An 18 mm plywood upright in a chest of drawers shows its raw front edge. Design the strip that covers it. The strip's face lies flush with the case front, and the upright can be cut back by up to 8 mm to make room.

It runs from the edge strip of a shelf to that of the top, 531 mm apart, and butts squarely against both. Drawer fronts and a door close on either side with 2 mm of gap, so hands, rings and swinging doors knock it daily. The whole upright is sanded and lacquered after the strip is on. Heated rooms; 2,000 a year.

Daily knocks at a front edge call for solid wood, not veneer: a dent or a sanding pass must not reach the plywood. I use oak, 6 mm thick, moulded 20 mm wide and trimmed to the board's 18 mm.

Both long front edges have a 1.5 mm radius, so they don't splinter or feel sharp beside the gaps. Behind the radius 4.5 mm of straight wood is left, which runs flush with the board's faces. A strip moulded 18 mm wide would leave nothing to sand off: 18 mm plywood may be up to 0.7 mm thicker, and sanding it down to the strip could go through its veneer. At 20 mm the strip, set centrally, still stands 0.65 mm proud of each face of an 18.7 mm board, so the trimming takes oak and not veneer. The model shows it finished.

The section is constant, so it is moulded by the metre, 20 x 6 mm with square edges, and cut to 531 mm. Once glued on, it is trimmed and sanded flush with the board's faces, and only then are its front edges rounded. The ends are square because they butt against the neighbouring strips.

The model, in CadQuery:

```python
"""Long upright lipping, as finished on its board.

It lies along x with its lower end at x = 9; x = 0 is the middle of the shelf's thickness, y = 0 the case front.
It is moulded 20 mm wide with square edges, then trimmed and rounded on the board to this form.
"""

import cadquery as cq

HEIGHT = 820
RISE = 70  # floor to case
BOARD = 18  # case and doors are oak-veneered plywood, the drawers' fronts solid oak
SPAN_Z = HEIGHT - RISE - BOARD
ROW = SPAN_Z / 4
LIP = 6  # solid lipping on the front edges
EASE = 1.5  # edge radius of lippings, bands and fronts; other edges are broken by sanding and drawn square
span = 3 * ROW

strip = (
    cq.Workplane("XY", origin=(BOARD / 2, 0, 0))
    .box(span - BOARD, LIP, BOARD, centered=(False, False, True))
    .edges("|X and <Y")
    .fillet(EASE)
)

result = strip
```
